The holder keeps a pipette's sprung nose in place, and users remove it by hand to clean the nose. Datum: the lower end of the chassis spigot, up positive.

- The spigot has an M13 x 1 outside thread from 0 to 7.5 mm; its end is open inside 10 mm.
- The nose has a flange 11 mm across, its top at -3 mm at rest. Below -4.5 mm the flange narrows at 30° to the axis, down to a body 8.3 mm across.
- The holder must centre the nose at rest and let it rise 3 mm.
- Springs, tip removal and filter removal press the nose down with up to 30 N.
- A cover fits over it, with an inside of 11.8 mm at -10, 16.2 mm at -5.6 and 20 mm at -0.6 mm. From -5.6 mm up, two bosses inside it reach in to 8 mm from the axis.
- No tools, gloved fingers, 70% ethanol, steam at 121 °C.
- Yearly need: 60,000.

Gloved fingers, ethanol and steam settle most of this part. It is a moulded PVDF ring nut, 14 mm high and 15.4 mm across, with twelve flutes for grip. PVDF takes both the alcohol and the steam.

The M13 x 1 thread is 6 mm deep and formed by an unscrewing core. A shoulder inside the nut tightens against the spigot's end, so the seat's height doesn't depend on how hard it is screwed. Below the shoulder an 11.5 mm bore lets the flange rise its 3 mm.

The seat is a cone at 30° to the axis, matching the flange, so the springs centre the nose each time it comes down. An 8.7 mm hole lets the body through with 0.2 mm all round. The outside narrows to 11.6 mm at the lower end, to stay clear of the cover. At its widest the nut passes the cover's two bosses with 0.3 mm to spare. Beside the thread the flutes leave a wall of about 0.8 mm.

The part in CadQuery (millimetres):

```python
"""Cone holder: the ring nut that keeps the nose, here called the cone, in place.

Levels (_Z) are heights above the point of the pipette's tip, with the spigot's end at 131.
The solid itself starts at z = 0 with its lower end, 8 mm below the spigot's end.
"""

from math import radians, tan
import cadquery as cq

SPIGOT_Z = 131
SPIGOT_D = 13
CONE_GIVE = 3
CONE_TOP_Z, CONE_FLANGE_R, CONE_FLANGE_T, SEAT_ANGLE = SPIGOT_Z - CONE_GIVE, 5.5, 1.5, 30  # a conical seat centres it
HOLDER_Z, HOLDER_TOP_Z, HOLDER_D = 123, 137, 15.4


def turned(*outline):
    """Revolves an outline of (radius, height) corners about Z."""
    return cq.Workplane("XZ").polyline(outline).close().revolve(360, (0, 0, 0), (0, 1, 0))


def on_seat(r):
    """The point of the cone's seat at a radius."""
    return r, CONE_TOP_Z - CONE_FLANGE_T - (CONE_FLANGE_R - r) / tan(radians(SEAT_ANGLE))


shoulder, top = SPIGOT_Z - HOLDER_Z, HOLDER_TOP_Z - HOLDER_Z
seat = [(r, z - HOLDER_Z) for r, z in (on_seat(CONE_FLANGE_R + 0.2), on_seat(4.35))]
holder = turned((4.35, 0), (5.8, 0), (HOLDER_D / 2 - 0.1, shoulder - 2), (HOLDER_D / 2, top), (SPIGOT_D / 2, top), (SPIGOT_D / 2, shoulder),
                (CONE_FLANGE_R + 0.25, shoulder), *seat)

# finger flutes
flute = cq.Solid.makeCone(0.95, 0.7, top)
flutes = cq.Workplane("XY").polarArray(HOLDER_D / 2 + 0.4, 15, 360, 12).eachpoint(lambda loc: flute.moved(loc))

result = holder.cut(flutes)
```
